The right outer wing of a 3.2 m drone needs its lower surface, from the chord plane down. From the root's leading edge it runs 1,025 mm outboard, and the chord falls from 302 mm to 193 mm where the tip begins to round off. The leading edge sweeps back 142 mm per metre and the trailing edge 30. The section is 12.8% thick with 3.8% camber. It is bonded to an upper skin at the chord plane, and inside to ribs and to stringers about 55 mm apart. An aileron 649 mm long fills the rear 57 mm of chord from 303 to 954 mm outboard, but for a slit of about 1.2 mm at each end. Its servo is reached through a 70 × 66 mm cover, centred halfway along the aileron and 53 mm ahead of its hinge. Lift, up to 3 g, puts this skin mostly in tension. It stands in full sun; 100 a year.

A metre of thin shell, doubly curved over its last 60 mm, suits sheet forming in a soft tool at 100 a year. ASA resists sunlight and takes white paint, which keeps it cooler.

The skin ends at the chord plane, so nothing is undercut. Its edge stops 0.09 mm short of that plane to leave room for glue.

The finished wall is 0.75 mm. That is enough because lift mainly stretches this side, and the ribs and stringers support it when the load reverses.

The router then cuts two openings. The aileron's is about 651 mm long and begins 0.6 mm ahead of the hinge line. The servo cover's is 71 × 67 mm, which leaves 0.5 mm round the cover; its corners have a 4.5 mm radius, so that cracks don't start there.

Over the last 60 mm the section shrinks along a quarter ellipse and the leading edge curves back, which closes the tip.

The part in build123d (millimetres):

```python
"""Right lower skin. X runs aft, Y outboard from the drone's centre line, and Z up from the chord plane; the root's leading edge lies at (-8.4, 574.7, 0)."""

import functools
import math
from build123d import *

BOND = 0.2  # glue line
RIM = 0.09  # a formed shell stops so far short of its parting plane, for the glue
SPAN = 3200
SEAM_Y, SEAM_GAP = 574, 0.7
FLAT_Y = 135  # the chord is constant so far from the centre line; this part lies farther out
LEADING_X, LEADING_SWEEP = -90, 0.142  # where the edge would meet the centre line, and mm aft for each mm of span
TRAILING_X, TRAILING_SWEEP = 276, 0.03
WING_FOIL = (0.128, 0.038)  # thickness and camber as shares of the chord
EDGE = 1.2  # half the thickness of a trailing edge
CENTRE_SKIN, OUTER_SKIN = {1: 1.0, -1: 0.8}, {1: 0.8, -1: 0.75}  # above and below the chord; lift compresses the upper skins, so they are thicker
SKIN_GLUE = 0.12  # from a skin to the edge of a rib, a stringer or a frame
TIP_LENGTH, TIP_RAKE = 60, 125  # the quarter ellipse that rounds the tip
HUMP, HUMP_FROM = 17, 0.81  # a rise of the trailing edge within FLAT_Y, from this share of the chord on; this part has none
FLAP_CHORD, SLIT, HINGE_GAP = 57, 1.2, 1.2
FLAP_SKIN = 0.5
AILERON_Y = (878, 1529)
TAPE, TAPE_WIDTH = 0.5, 16  # aramid hinge strip
WEDGE_GAP = 9.5
SERVO_AHEAD = 62
COVER = (70, 66, 1.6)
COVER_X = 9


def sin(angle):
    return math.sin(math.radians(angle))


def cos(angle):
    return math.cos(math.radians(angle))


def slope(rise, run):
    return math.degrees(math.atan2(rise, run))


def closed(curve, *corners):
    """A wire from a curve and the corners that lead from its end back to its start."""
    stops = [curve @ 1, *map(Vector, corners), curve @ 0]
    return Wire([curve, *(Edge.make_line(a, b) for a, b in zip(stops, stops[1:]))])


def spline(points):
    return Edge.make_spline([Vector(p) for p in points], parameters=list(range(len(points))))


class Foil:
    """One aerofoil section. side is 1 above the chord and -1 below it; heights count away from the chord."""

    def __init__(self, nose, chord, shape, skin, depth=None, hump=0):
        self.nose, self.chord, self.shape, self.skin, self.depth, self.hump = nose, chord, shape, skin, depth or chord, hump
        self.tail = nose + chord
        self.rib_inset = (skin[1] + SKIN_GLUE, skin[-1] - skin[1])  # from the outside to a rib's edge, and how much more below

    def height(self, x, side):
        s, (thick, camber) = max((x - self.nose) / self.chord, 0), self.shape
        half = 5 * thick * (0.2969 * math.sqrt(s) - 0.126 * s - 0.3516 * s**2 + 0.2843 * s**3 - 0.1036 * s**4)  # NACA four-digit
        mean = camber * ((0.8 * s - s * s) / 0.16 if s < 0.4 else (0.2 + 0.8 * s - s * s) / 0.36)
        hump = self.hump * (max(s - HUMP_FROM, 0) / (1 - HUMP_FROM)) ** 1.7 * (side > 0)
        return self.depth * (half + side * mean) + EDGE * math.sqrt(s) + hump

    def under(self, t, side, wall):
        """The point that lies wall under the surface; t runs from 0 at the nose to 1 at the tail."""
        x, x2 = (self.nose + self.chord * v * v for v in (t, t + 1e-5))
        way = Vector(x2 - x, self.height(x2, side) - self.height(x, side)).normalized()
        return x + wall * way.Y, self.height(x, side) - wall * way.X

    def points(self, side, wall=0, end=None, count=20, more=0):
        first = next(k / 200 for k in range(200) if self.under((k + 1) / 200, side, wall)[1] > 0)
        last = math.sqrt(((end or self.tail - wall) - self.nose) / self.chord)
        return [self.under(first + (last - first) * k / count, side, wall + more * (1 if k > 5 else 0.66 if k else 0)) for k in range(count + 1)]

    def half(self, y, side, wall=0, skirt=0):
        """The outline on one side of the chord, with a skirt that flares out beyond it."""
        points = [(x, y, side * z) for x, z in self.points(side, wall)]
        if wall > 0:
            points[0] = (points[0][0], y, -0.2 * side)
        (x0, _, _), (x1, _, z1) = points[0], points[-1]
        corners = [(x1 + 0.05 * (abs(z1) + skirt), y, -side * skirt), (x0 - 0.05 * skirt, y, -side * skirt)]
        return closed(spline(points), *corners[:1 + bool(skirt)])

    def whole(self, wall=0, more=0, end=None, y=0, lean=0):
        """The whole outline; with a wall it ends square where it has become thin. more is added to the wall below, toward the tail, and lean shears it for a mitre."""
        end = end or next(x for x in range(round(self.tail), 0, -1) if self.height(x, 1) + self.height(x, -1) > 2 * wall + more + 2.3)
        upper, lower = ([(x, side * z) for x, z in self.points(side, wall, end, 14, more * (side < 0))] for side in (1, -1))
        return closed(spline([(x, y + lean * z, z) for x, z in upper[:0:-1] + lower]))

    def middle(self, x):
        return (self.height(x, 1) - self.height(x, -1)) / 2

    def lining(self, x, side, more=0):
        """The z up or down to which a stringer or a strip reaches; more is added to the inset below."""
        rise = self.height(x + 0.5, side) - self.height(x - 0.5, side)
        return side * (self.height(x, side) - (self.skin[side] + SKIN_GLUE + more * (side < 0)) * math.hypot(1, rise))


TIP_Y = SPAN / 2 - TIP_LENGTH


def wing(y, rake=0, thin=1):
    flat = max(abs(y), FLAT_Y)
    nose, tail = LEADING_X + LEADING_SWEEP * flat, TRAILING_X + TRAILING_SWEEP * flat
    return Foil(nose + rake, tail - nose - rake, WING_FOIL, CENTRE_SKIN if flat <= SEAM_Y else OUTER_SKIN, (tail - nose) * thin, HUMP * max(1 - (y / FLAT_Y) ** 2, 0))


def steps(a, b, count):
    return [a + (b - a) * k / count for k in range(count + 1)]


def wing_loft(y0, y1, side, wall, skirt, count=6):
    return Solid.make_loft([wing(y).half(y, side, wall, skirt) for y in steps(y0, y1, count)])


def outer_wing_body(side, wall=0, skirt=0, past=0):
    tip = [wing(TIP_Y + TIP_LENGTH * sin(a), TIP_RAKE * (1 - cos(a)), 0.12 + 0.88 * cos(a)).half(TIP_Y + (TIP_LENGTH - wall) * sin(a), side, wall * (1 - (0.45 if side > 0 else 0.25) * sin(a) ** 10), skirt)
           for a in steps(0, 84, 8)]
    return wing_loft(SEAM_Y + SEAM_GAP - past, TIP_Y, side, wall, skirt, 10).fuse(Solid.make_loft(tip))


def hinge_point(foil, y):
    """The hinge lies in the strip under the upper skin."""
    x = foil.tail - FLAP_CHORD
    return Vector(x, y, foil.height(x, 1) - (foil.skin[1] + FLAP_SKIN + TAPE) / 2 - BOND)


class Flap:
    """An aileron: its hinge in the frame of its wing, and its servo's seat and its wedge in the frame of its hinge."""

    def __init__(self, foil_at, y0, y1):
        a, b = hinge_point(foil_at(y0), y0), hinge_point(foil_at(y1), y1)
        middle, along = (a + b) / 2, (b - a).normalized()
        aft = along.cross(Vector(0, 0, 1)).normalized()
        self.hinge, self.foil_at, self.ends = Plane(middle, aft, aft.cross(along)).location, foil_at, (y0, y1)
        self.gap = (b - a).length
        self.length = round(self.gap - 2 * SLIT)
        foil = foil_at(middle.Y)
        top, bottom = (lambda x, side=side: side * foil.height(middle.X + x, side) - middle.Z for side in (1, -1))
        self.upper = [(x, top(x)) for x in (HINGE_GAP / 2, FLAP_CHORD)]
        self.lower = [(x, bottom(x)) for x in (WEDGE_GAP, FLAP_CHORD)]
        self.tape = Rot(0, slope(top(-TAPE_WIDTH / 2) - self.inside(TAPE_WIDTH / 2, 1) - foil.skin[1], TAPE_WIDTH), 0)
        reach = COVER[0] / 2 + 6
        x0, x1 = (COVER_X - SERVO_AHEAD + v for v in (-reach, reach))
        rise = (bottom(x1) - bottom(x0)) / (x1 - x0)
        level = max(bottom(x) - rise * (x + SERVO_AHEAD) for x in steps(x0, x1, 8))
        self.seat = Pos(-SERVO_AHEAD, 0, level + foil.skin[-1] + BOND - COVER[2]) * Rot(0, -slope(rise, 1), 0)

    def inside(self, x, side):
        (x0, z0), (x1, z1) = self.upper if side > 0 else self.lower
        rise = (z1 - z0) / (x1 - x0)
        return z0 + rise * (x - x0) - side * FLAP_SKIN * math.hypot(1, rise)

    def sheet(self, side):
        """Where a skin's outer face starts."""
        (x0, z0), (x1, z1) = self.upper if side > 0 else self.lower
        return Pos(x0, 0, z0) * Rot(0, slope(z0 - z1, x1 - x0), 0), round(math.hypot(x1 - x0, z1 - z0), 1)

    def cut_out(self):
        at = Plane(self.hinge)
        return Pos(at.origin.X, at.origin.Y) * Rot(0, 0, slope(at.x_dir.Y, at.x_dir.X))


AILERON = Flap(wing, *AILERON_Y)


def slab(x0, x1, side=1, gap=0):
    """All on one side of the XY plane, from x0 to x1."""
    return Solid.make_box(x1 - x0, 4000, 1000, Plane((x0, -2000, min(side, 0) * 1000 + side * gap)))


def flap_trim(flap, side):
    with BuildSketch() as trim:
        with Locations(flap.cut_out()):
            with Locations((FLAP_CHORD / 2 + 5 - HINGE_GAP / 2, 0)):
                RectangleRounded(FLAP_CHORD + 10, flap.gap, 1.6)
            if side < 0:
                with Locations((COVER_X - SERVO_AHEAD, 0)):
                    RectangleRounded(COVER[0] + 1, COVER[1] + 1, 4.5)
    return trim.sketch


def routed(outer, inner, keep, trim, plane=Plane.XY):
    """A formed skin: the outer body less the inner one, within keep, less what the router cuts."""
    with BuildPart() as skin:
        add(outer)
        add(keep, mode=Mode.INTERSECT)
        add(inner, mode=Mode.SUBTRACT)
        extrude(plane.from_local_coords(trim), amount=400, both=True, mode=Mode.SUBTRACT)
    return skin.part


OFF_CHORD = {side: slab(-200, 500, side, RIM) for side in (1, -1)}


@functools.cache
def make_right_lower_skin():
    return routed(outer_wing_body(-1), outer_wing_body(-1, OUTER_SKIN[-1], 2, 1), OFF_CHORD[-1], flap_trim(AILERON, -1))


result = make_right_lower_skin()
```
